- Holds the top run of a landing-gear hoop up against a flat bearer under a drone's hub. Datum: the tube's axis.
- The tube is round, 14 mm outside, and touches the bearer's flat underside 7 mm above its axis.
- The bearer is 5 mm thick. Its pad above the clamp is 12 mm along the tube and 28 mm across, with two 3.4 mm holes 10.5 mm either side of the axis.
- In a level landing the tube pushes up into the bearer. If one skid takes a whole 3 g landing, the clamp on the far side is pulled down with about 300 N.
- It must not let the tube rattle. Outdoors, with spray drift.
- 800 a year.

The clamp is a small cradle, milled from 6061 bar: the profile from one side, then the two threads. It covers the bearer's pad, 12 × 28 mm.

The cradle fits the 14 mm tube, and its upper faces stop 0.2 mm short of the bearer. The screws therefore close on the tube and not on metal, which stops the rattle.

Below the tube 2.5 mm of wall remains. The cradle's ends stand clear of the bearer and can tilt, and the tube may bear on the middle alone. A pull of 300 N between screws 21 mm apart then bends the wall with 300 × 21 / 4 = 1575 N mm. At 12 × 2.5 mm that is 126 MPa, a little under half of the yield stress.

The threads are blind and 10 mm deep. An M3 × 12 screw from above has about 7 mm left below the bearer, so it never reaches the bottom. Each M3 thread has 2 mm of metal on both sides. The lower corners are rounded to 3 mm.

The part in build123d (millimetres):

```python
"""Leg clamp."""

from build123d import *

DOWN = (Align.CENTER, Align.CENTER, Align.MAX)
PITCH = {3: 0.5, 4: 0.7, 5: 0.8, 8: 1.25, 10: 1.5}  # metric coarse threads
GEAR_D = 14
SADDLE_L, SADDLE_W, SADDLE_WALL, SADDLE_SCREW_Y, SADDLE_GAP = 12, 28, 2.5, 10.5, 0.2
SADDLE_THREAD = 10
SADDLE_CORNER = 3


def bore(d, depth):
    """A round hole, down from each of the present locations."""
    Cylinder(d / 2, depth, align=DOWN, mode=Mode.SUBTRACT)


def tapped(d, depth):
    """A blind thread, with its core hole three pitches deeper."""
    bore(d, depth)
    bore(d - PITCH[d], depth + 3 * PITCH[d])


top, bottom = GEAR_D / 2 - SADDLE_GAP, -GEAR_D / 2 - SADDLE_WALL
with BuildPart() as clamp:
    with BuildSketch(Plane.YZ) as end:
        with Locations((0, top)):
            Rectangle(SADDLE_W, top - bottom, align=(Align.CENTER, Align.MAX))
        fillet(end.vertices().group_by(Axis.Y)[0], SADDLE_CORNER)
        Circle(GEAR_D / 2, mode=Mode.SUBTRACT)
        Rectangle(GEAR_D, GEAR_D, align=(Align.CENTER, Align.MIN), mode=Mode.SUBTRACT)
    extrude(amount=SADDLE_L / 2, both=True)
    with Locations((0, 0, top)), GridLocations(0, 2 * SADDLE_SCREW_Y, 1, 2):
        tapped(3, SADDLE_THREAD)

result = clamp.part
```
